One motor of a small quadcopter hangs on this arm. Datum: hub axis and the lower plate's top face, x outward.

- The upper plate lies at z 20. M3 screws come through it at (44, 0) and (65, ±13), and through the lower plate at (65, ±13).
- A supply plug, 10.2 mm wide and 5.2 mm high, lies on the lower plate from x 57 to 80.
- The motor, 28 mm across, sits at x 240, z 32, leaning 4.5° inward. Its four M3 holes lie crosswise, opposite pairs 16 and 19 mm apart. A 7 mm clip and shaft end stick out 2.2 mm below it.
- A stock carbon bar, 5 x 5 x 164 mm, stiffens the arm. It starts 14 mm inboard of the motor's axis.
- A 42 x 20 mm speed controller hangs below, 63 mm inboard of the motor. Three 1.5 mm leads join the two.

Loads at the motor: 12 N up, 22 N down in a tether catch. The same catch pulls the screw at (44, 0) upward with 108 N. Indoors. Quantity: 80 a year.

Eighty arms a year do not pay for a mould, so the arm is printed in PA12 powder, which also allows the undercut root.

The carbon bar does the bending work along the arm. The motor's push alone puts 22 N × 175 mm / 20.8 mm³ = 185 MPa into it. It ends just inboard of the outer screws, where glue and the deep nylon root take over the moment; that joint needs a load test. The nylon holds it in an 8 mm wide spine, in a groove open downward with 0.25 mm for glue on each side. Around the spine the arm is a truss with 1.8 mm webs, which saves mass and lets air through.

The root is a slab from z 9.5 to 20, standing on two 9 mm feet at the outer screws. The supply plug passes between them. Blind holes take M3 inserts from above and below. The tether's pull on the inner one, 4 mm across and 4 mm long, shears the nylon round it with 108 N / (π × 4 mm × 4 mm) = 2.1 MPa, which PA12 bears.

The motor pad is 42 mm across. Its screw seats leave 4 mm of thickness, to suit headed aluminium limiters that take the preload off the nylon. An 8.5 mm hole clears the shaft's clip, and slots beside the spine let the leads down.

The part in build123d (millimetres):

```python
"""Arm. Upswept trussed arm."""

import math
from build123d import *

MOTOR_R, MOTOR_Z, DIHEDRAL = 240, 197, 4.5
PLATE_T, POWER_Z, ROOT_H = 2, 163, 20
ROOT_Z = POWER_Z + PLATE_T
INSERT_D = 4
INSERT_HOLE = 5
ARM_PLAN = ((38, 4), (60, 18), (82, 18), (150, 14), (226, 12))
ARM_T, PAD_D, PAD_T, PAD_RELIEF = 4, 42, 4.2, 8.5
CROWN = 1.8
ARM_CROWN = ((90, -0.3), (112, CROWN), (150, CROWN), (186, 1.6), (210, -0.3))  # radius and rise of the rounded back
LIMITER_D = 4.5
LIMITER_FLANGE_D = 7.5
ARM_BELLY = ((146, ARM_T), (107, 6.7))  # radius and depth where the arm deepens toward its root
FOOT_H, FOOT_D, HEEL_R, GUSSET_R = 9.5, 9, 58, 78
ROOT_INNER, ROOT_OUTER, ROOT_SIDE = 44, 65, 13
FEET = ((ROOT_OUTER, ROOT_SIDE), (ROOT_OUTER, -ROOT_SIDE))  # at the outer screws
ROOT_HOLES = ((ROOT_INNER, 0), *FEET)
SPINE_W, SPINE_DEPTH = 8, 6.5
SPAR, SPAR_L, SPAR_END, GLUE_GAP = 5, 164, -14, 0.25  # carbon spar in the spine
TRUSS_START, TRUSS_PITCH, TRUSS_BAYS, TRUSS_WEB, TRUSS_RAIL = 82, 11, 10, 1.8, 2.2
LEAD_SLOT_AT, LEAD_SLOT_L, LEAD_SLOT_W = -26.5, 19, 5.6
MOTOR_PITCHES = (16, 19)  # 22xx motor mount: M3, 16 x 19 cross


def polar(radius, angle):
    return radius * math.cos(math.radians(angle)), radius * math.sin(math.radians(angle))


def arm_top(radius):
    """Height of the arm's sloping top above its feet."""
    return MOTOR_Z - ROOT_Z - (MOTOR_R - radius) * math.tan(math.radians(DIHEDRAL))


def arm_half_width(radius):
    (r0, w0), (r1, w1) = next(pair for pair in zip(ARM_PLAN, ARM_PLAN[1:]) if radius <= pair[1][0])
    return w0 + (w1 - w0) * (radius - r0) / (r1 - r0)


ON_FLOOR = (Align.CENTER, Align.CENTER, Align.MIN)
PAD_PLACE = Pos(MOTOR_R, 0, arm_top(MOTOR_R)) * Rot(0, -DIHEDRAL, 0)
MOTOR_HOLES = [polar(MOTOR_PITCHES[k % 2] / 2, 45 + 90 * k) for k in range(4)]


def truss_windows():
    """Triangles on each side of the spine, pointing in and out by turns."""
    with BuildSketch() as sketch:
        for bay in range(TRUSS_BAYS):
            corners = []
            for k in range(bay, bay + 3):
                radius = TRUSS_START + k * TRUSS_PITCH
                corners.append((radius, arm_half_width(radius) - TRUSS_RAIL + TRUSS_WEB / 2 if k % 2 else (SPINE_W - TRUSS_WEB) / 2))
            with BuildSketch(mode=Mode.PRIVATE) as window:
                Polygon(*(corners[::-1] if bay % 2 == 0 else corners), align=None)
                offset(amount=-TRUSS_WEB / 2, kind=Kind.INTERSECTION)
                fillet(window.vertices(), 0.6)
            add(window.sketch)
        mirror(about=Plane.XZ)
    return sketch.sketch


def crown_section(radius, rise):
    """A circular segment across the arm, whose chord lies within it."""
    half = arm_half_width(radius) - 0.4
    with BuildSketch(Plane(PAD_PLACE * Plane.YZ.offset(radius - MOTOR_R).location)) as sketch:
        with BuildLine():
            ThreePointArc((-half, -1), (0, rise), (half, -1))
            Line((half, -1), (-half, -1))
        make_face()
    return sketch.sketch


pad = Plane(PAD_PLACE)
knee = MOTOR_R - (arm_top(MOTOR_R) - ROOT_H) / math.tan(math.radians(DIHEDRAL))
root, tip = ARM_PLAN[0][0], ARM_PLAN[-1][0]
with BuildPart() as arm:
    with BuildSketch():
        Polygon(*[(r, -w) for r, w in ARM_PLAN], *ARM_PLAN[::-1], align=None)
    extrude(amount=2 * ROOT_H)
    with BuildSketch(Plane.XZ):
        Polygon((root, FOOT_H), (GUSSET_R - 3, FOOT_H), *[(r, arm_top(r) - depth) for r, depth in ARM_BELLY[::-1]],
                (tip, arm_top(tip) - ARM_T), (tip, arm_top(tip)), (knee, ROOT_H), (root, ROOT_H), align=None)
    extrude(amount=PAD_D, both=True, mode=Mode.INTERSECT)
    loft([crown_section(*row) for row in ARM_CROWN], ruled=True)
    # Motor pad and spine
    with BuildSketch(pad):
        Circle(PAD_D / 2)
    extrude(amount=-PAD_T)
    with BuildSketch(pad.offset(-1)):
        with Locations((SPAR_END - SPAR_L / 2, 0)):
            RectangleRounded(SPAR_L + 4, SPINE_W, 1.5)
    extrude(amount=1 - SPINE_DEPTH)
    # Two feet, with the supply's plug between them
    with Locations(*FEET):
        Cylinder(FOOT_D / 2, FOOT_H + 1, align=ON_FLOOR)
    with BuildSketch(Plane.XZ.offset(ROOT_SIDE), Plane.XZ.offset(-ROOT_SIDE)):
        Polygon((ROOT_OUTER, 0), (ROOT_OUTER + 5, 0), (GUSSET_R, FOOT_H + 1.5), (HEEL_R, FOOT_H + 1.5), (HEEL_R, FOOT_H), align=None)
    extrude(amount=FOOT_D / 2 - 1, both=True)
    # Windows
    extrude(truss_windows(), amount=2 * ROOT_H, dir=(0, 0, 1), mode=Mode.SUBTRACT)
    with BuildSketch():
        Polygon((50, -3), (58, -7), (58, 7), (50, 3), align=None)
    extrude(amount=ROOT_H, mode=Mode.SUBTRACT)
    with BuildSketch(pad):
        with Locations(*[(LEAD_SLOT_AT, side * (SPINE_W + LEAD_SLOT_W + 0.2) / 2) for side in (-1, 1)]):
            SlotOverall(LEAD_SLOT_L, LEAD_SLOT_W)
        with PolarLocations(15.5, 3, -90, 270):
            SlotOverall(10, 5, rotation=90)
        Circle(PAD_RELIEF / 2)
        with Locations(*MOTOR_HOLES):
            Circle(LIMITER_D / 2)
    extrude(amount=SPINE_DEPTH + 1, both=True, mode=Mode.SUBTRACT)
    with BuildSketch(pad.offset(-ARM_T)):  # seats for the limiters' flanges
        with Locations(*MOTOR_HOLES):
            Circle(LIMITER_FLANGE_D / 2 + 0.3)
    extrude(amount=-SPINE_DEPTH, mode=Mode.SUBTRACT)
    # Groove for the spar
    with BuildSketch(pad.offset(SPAR - SPINE_DEPTH)):
        with Locations((SPAR_END - SPAR_L / 2, 0)):
            Rectangle(SPAR_L + 1, SPAR + 2 * GLUE_GAP)
    extrude(amount=-2 * SPAR, mode=Mode.SUBTRACT)
    # Inserts, above and below
    with Locations(*FEET, *[(x, y, ROOT_H) for x, y in ROOT_HOLES]):
        Cylinder(INSERT_D / 2, 2 * INSERT_HOLE, mode=Mode.SUBTRACT)

result = arm.part
```
